We need the line-side conductor for one pole of a 400 A breaker: 18,000 a year. It leads from the terminal to the fixed contact, and at a 50 kA fault it should help to throw the contacts open.

Take x from the pole's middle, y from the breaker's middle toward the terminal, z from the case's back.

- Fixed tip: 14 × 14 mm, soldered on at y 57, z 26. The moving arm leads from it back toward y 0. An arc runner is soldered on behind it, from y 64.
- Case: seats at z 10 (y 48 to 83) and z 32 (from y 97, 30.7 wide). A barrier ends at y 38. A buttress at y 92.5 reaches up to z 27.
- Extension bar: 30 wide, clamped on top by an M10 screw at y 113 into a loose nut behind.

The cable lug, at y 156.5, may be pulled with 578 N along y or 250 N outward. Screws can enter only from the case's back. Terminals may rise 70 K.

Fault current can do the opening if it flows one way in the arm and the other way just below it. So the bar runs in along the floor, folds back and carries the tip on its upper leg, whose current opposes the arm's and repels it.

It is flat copper bar, 30 × 4 mm, cut and bent without trimming its width, then silvered for the joints. At 400 A that is 3.3 A/mm² over the full width, and 5.2 for the short way past the two clinch nuts that hold it on its lower seat.

All bends have an inside radius of 4 mm, equal to the thickness. The fold is therefore 16 high, from z 10 to the tip's seat at 26, and clears the barrier by 2 mm. The upper leg ends at y 70, which gives the runner a 6 mm lap.

The rise stands against the buttress, which takes the cable's pull. The M10 screw clamps only bar to conductor, so two tapped M4 holes hold the pad down from behind. The outer, at y 121, sees about 250 × 59.5 / 24 = 620 N.

The model, in build123d:

```python
"""Conductor."""

from math import atan2, cos, degrees, radians, sin
from build123d import *

def polar(radius, angle, origin=(0, 0)):
    return (origin[0] + radius * cos(radians(angle)), origin[1] + radius * sin(radians(angle)))


def heading(start, end):
    return degrees(atan2(end[1] - start[1], end[0] - start[0]))


SIDES = (-1, 1)
CLEARANCE = {3: 3.4, 3.5: 3.9, 4: 4.5, 5: 5.5, 6: 6.6, 10: 11}
TERMINAL_Y, TERMINAL_Z, TERMINAL_END = 113, 36, 126
CONDUCTOR_W, CONDUCTOR_T, CONDUCTOR_SEAT, CONDUCTOR_RISE = 30, 4, 10, 92.5
LOOP_Y, LOOP_END = 48, 70  # the line conductor folds back under its tip, so that a fault throws arm and arc toward the chute
CONDUCTOR_NUTS = [(9 * s, 76) for s in SIDES]
LOOP_TOP = CONDUCTOR_SEAT + 4 * CONDUCTOR_T
TERMINAL_SEAT = TERMINAL_Z - CONDUCTOR_T
PAD_SCREWS = [(10 * s, 8 * s) for s in SIDES]


def outline(points):
    """A polygon of (x, y) corners; a third number rounds that corner."""
    with BuildSketch() as sketch:
        Polygon(*[p[:2] for p in points], align=None)
        for x, y, radius in (p for p in points if len(p) == 3):
            fillet(sketch.vertices().sort_by_distance((x, y, 0))[0], radius)
    return sketch.sketch


def bent(points, thickness, radius):
    """The section of a bent sheet: one face runs along the points, the metal lies on their left."""
    ways = [heading(a, b) for a, b in zip(points, points[1:])]
    near, far = [points[0]], [polar(thickness, ways[0] + 90, points[0])]
    for corner, before, after in zip(points[1:], ways, ways[1:]):
        turn = (after - before + 180) % 360 - 180
        near.append((*corner, radius + thickness * (turn > 0)))
        far.append((*polar(thickness / cos(radians(turn / 2)), before + turn / 2 + 90, corner), radius + thickness * (turn < 0)))
    return outline([*near, points[-1], polar(thickness, ways[-1] + 90, points[-1]), *reversed(far)])


def pads(places, width, height, radius=0):
    with BuildSketch() as sketch:
        with Locations(*places):
            RectangleRounded(width, height, radius) if radius else Rectangle(width, height)
    return sketch.sketch


def discs(places, diameter):
    with BuildSketch() as sketch:
        with Locations(*places):
            Circle(diameter / 2)
    return sketch.sketch


def across(x, sketch):
    """A sketch of y and z, at x, looking to the right."""
    return (Plane.YZ.offset(x) * sketch).faces()


CLINCH = {3: (4.2, 6.3, 1.5), 4: (5.4, 7.9, 2), 5: (6.4, 8.7, 2), 6: (8.7, 11, 4)}  # shank, body, height
LINE_PAD_SCREWS, LOAD_PAD_SCREWS = ([(x, s * TERMINAL_Y + y) for x, y in PAD_SCREWS] for s in (1, -1))


def conductor_section(start, seat):
    """The run along the case's floor, the rise and the terminal."""
    return bent([(start, seat), (CONDUCTOR_RISE, seat), (CONDUCTOR_RISE, TERMINAL_SEAT), (TERMINAL_END, TERMINAL_SEAT)], CONDUCTOR_T, CONDUCTOR_T)


with BuildSketch() as section:
    with Locations((LOOP_Y, (CONDUCTOR_SEAT + LOOP_TOP) / 2)):
        Circle(2 * CONDUCTOR_T)
        Circle(CONDUCTOR_T, mode=Mode.SUBTRACT)
        Rectangle(LOOP_TOP, LOOP_TOP, align=(Align.MIN, Align.CENTER), mode=Mode.SUBTRACT)
    add([conductor_section(LOOP_Y, CONDUCTOR_SEAT), pads([((LOOP_Y + LOOP_END) / 2, LOOP_TOP - CONDUCTOR_T / 2)], LOOP_END - LOOP_Y, CONDUCTOR_T)])
with BuildPart() as conductor:
    extrude(across(0, section.sketch), CONDUCTOR_W / 2, both=True)
    extrude(discs([(0, TERMINAL_Y)], CLEARANCE[10]) + discs(CONDUCTOR_NUTS, CLINCH[4][0]) + discs(LINE_PAD_SCREWS, 4), TERMINAL_Z, mode=Mode.SUBTRACT)

result = conductor.part
```
